We need a tyre for the driven wheels of an 850 g classroom robot. The rim has a bed 59 mm in diameter between two flanges of 61.6 mm, whose inner faces are 11 mm apart; over the flanges it is 13.6 mm wide. The axle must run 40.8 mm above the floor. A frame beam stands 10.1 mm from the wheel's middle plane on the inner side. Each wheel carries about 4 N, and 8.3 N if the robot tips onto one. The tyre has to grip smooth floors, run without a thump, and go on and off the rim by hand. Make it for 200,000 a year.

Light load and hand fitting point to a hollow rubber tyre with no insert. Its outside is 81.6 mm, to match the axle height, and it is 15 mm wide, which leaves 2.6 mm to the beam. The wall is about 2.2 mm.

Two beads sit against the inner faces of the flanges. They are moulded to 57.7 mm, so the 59 mm bed stretches them by about 2%, and that holds the tyre. Whether it creeps at full torque has to be tested.

The tread has 24 blocks on each side, 1.3 mm high and staggered by half a step. The two rows reach past each other at the middle, so a block is nearly always on the floor.

The inside widens behind a 6.6 mm opening between the beads, and no fixed core could leave it. The tyre is therefore compression moulded round a loose ring and stretched off it.

The part in FreeCAD (millimetres):

```python
"""Tyre."""

import FreeCAD as App
import Part
from FreeCAD import Vector

TYRE_D, TYRE_W, TYRE_WALL = 81.6, 15, 2.2
TREAD_H, TREAD_BLOCKS, TYRE_GRIP = 1.3, 24, 1.3  # the beads are stretched 2% onto the rim
RIM_D, RIM_W, RIM_BED_D, RIM_FLANGE = 61.6, 13.6, 59, 1.3

O, X, Z = Vector(0, 0, 0), Vector(1, 0, 0), Vector(0, 0, 1)


def turned(profile, arc=360):
    """An (r, z) profile revolved about Z, the arc centred on the X axis."""
    points = [Vector(x, 0, z) for x, z in profile]
    face = Part.Face(Part.makePolygon(points + points[:1]))
    return face.revolve(O, Z, arc).rotated(O, Z, -arc / 2)


def placed(shape, flip, angle):
    """A copy flipped about X, then turned about Z."""
    return shape.rotated(O, X, flip).rotated(O, Z, angle)


r, w, bed, bead = TYRE_D / 2, TYRE_W / 2, (RIM_BED_D - TYRE_GRIP) / 2, RIM_W / 2 - RIM_FLANGE
crown, flange, step = r - TREAD_H, RIM_D / 2, 360 / TREAD_BLOCKS
outside = [(crown, 0), (crown - 0.3, 3.8), (crown - 2.2, w - 0.7), (flange + 3.2, w), (flange, w - 0.7), (flange, bead), (bed, bead)]
inside = [(bed, bead - TYRE_WALL), (flange + 0.8, bead - TYRE_WALL), (flange + 3.2, w - TYRE_WALL),
          (crown - 3.4, w - 2.6), (crown - TYRE_WALL - 0.2, 3), (crown - TYRE_WALL, 0)]
half = turned(outside + inside)

crown_block = turned([(crown - 1, -1.4), (r, -1.2), (r, 1.2), (r - 0.4, 3.7), (crown - 1, 3.9)], 0.42 * step)
shoulder_block = turned([(crown - 1.2, 3.2), (r - 0.35, 3.4), (r - 1.7, w - 0.6), (crown - 3.2, w - 0.1), (crown - 3.2, w - 1.2)],
                        0.72 * step)

# the second half is turned with its tread, so that both seams run under the blocks
carcass = half.fuse(placed(half, 180, step / 2))
blocks = [placed(block, flip, n * step + turn)
          for n in range(TREAD_BLOCKS) for flip, turn in ((0, 0), (180, step / 2)) for block in (crown_block, shoulder_block)]

result = carcass.multiFuse(blocks)
Part.show(result)
```
